In a crawler track, the front idler rides in a yoke whose two arms slide along the frame's side plates, and each arm needs a guide above and below it. Taking the idler's working axis as datum, an arm is 56 mm high, reaches from 178 mm behind to 30 ahead with front corners of radius 25, and lies between 1.3 and 14 mm off the side plate; it moves 55 mm back for a belt change and 25 forward as the belt wears. A kerb can put 8 kN up or down on an arm, in mud and grit, and the side plate offers 62 mm below the axis and 90 above; 1,200 guides are needed a year.

Each guide is a plain bar, 200 × 20 mm, laser-cut from 12.7 mm S355 and welded flat on the side plate. Two of them stand 56.6 mm apart, so the arm has 0.3 mm of play above and below.

At 12.7 mm thick, the bar overlaps the arm by 11.4 mm of its width. It runs from 176 mm behind the axis to 24 ahead. Even with the idler right back, about 125 mm of straight arm stays guided. The kerb load comes in at the axle, only 5 mm behind the front end of the arm's straight edge, so about 15 mm of that edge carries it, not the whole length: the pressure peaks at 2 × 8,000 / (15 × 11.4) = 94 MPa, well under the 355 MPa at which the steel yields. With the idler fully forward, the axle stands 1 mm past the bar's end and 5 mm past its straight edge, so the bar's corner yields until some 8,000 / (355 × 11.4) = 2 mm carries the load. As drawn, the guides therefore miss the kerb load at the end of the take-up. Each bar must be welded 10 mm further forward, from 166 mm behind the axis to 34 ahead: its straight edge then reaches 30 mm ahead, as far as the arm's, and the peak stays at 94 MPa. With the idler right back, about 115 mm of arm is still guided. The front ends still wear first.

The height of 20 mm keeps the bar well inside the side plate and leaves its far edge free for the weld. With 4 mm corners and no holes, the bar has no left or right.

The part in build123d (millimetres):

```python
"""Yoke rail. The origin is the middle of the welded face, z = 0; the idler's working axis passes x = 76, y = -38.3 or 38.3."""

from build123d import *

T13 = 12.7
YOKE_RAIL = (200, 20)


def outline(corners):
    """A face through corners (x, y) or (x, y, radius)."""
    with BuildSketch() as shape:
        with BuildLine():
            Polyline(*[c[:2] for c in corners], close=True)
        make_face()
        for x, y, radius in (c for c in corners if len(c) == 3):
            fillet(shape.vertices().sort_by_distance((x, y, 0))[0], radius)
    face = shape.face()
    return face if face.normal_at().Z > 0 else -face


def oblong(x0, x1, y0, y1, radius=0):
    return [(x, y, radius) if radius else (x, y) for x, y in ((x0, y0), (x1, y0), (x1, y1), (x0, y1))]


def centred(size, at=(0, 0), radius=0):
    return oblong(at[0] - size[0] / 2, at[0] + size[0] / 2, at[1] - size[1] / 2, at[1] + size[1] / 2, radius)


corners = centred(YOKE_RAIL, radius=4)
thickness = T13
holes = ()
windows = ()

with BuildPart() as piece:
    with BuildSketch():
        add(outline(corners)) if isinstance(corners, list) else Circle(corners / 2)
        for diameter, centres in holes:
            with Locations(*centres):
                Circle(diameter / 2, mode=Mode.SUBTRACT)
        if windows:
            add([outline(w) for w in windows], mode=Mode.SUBTRACT)
    extrude(amount=thickness)

result = piece.part
```
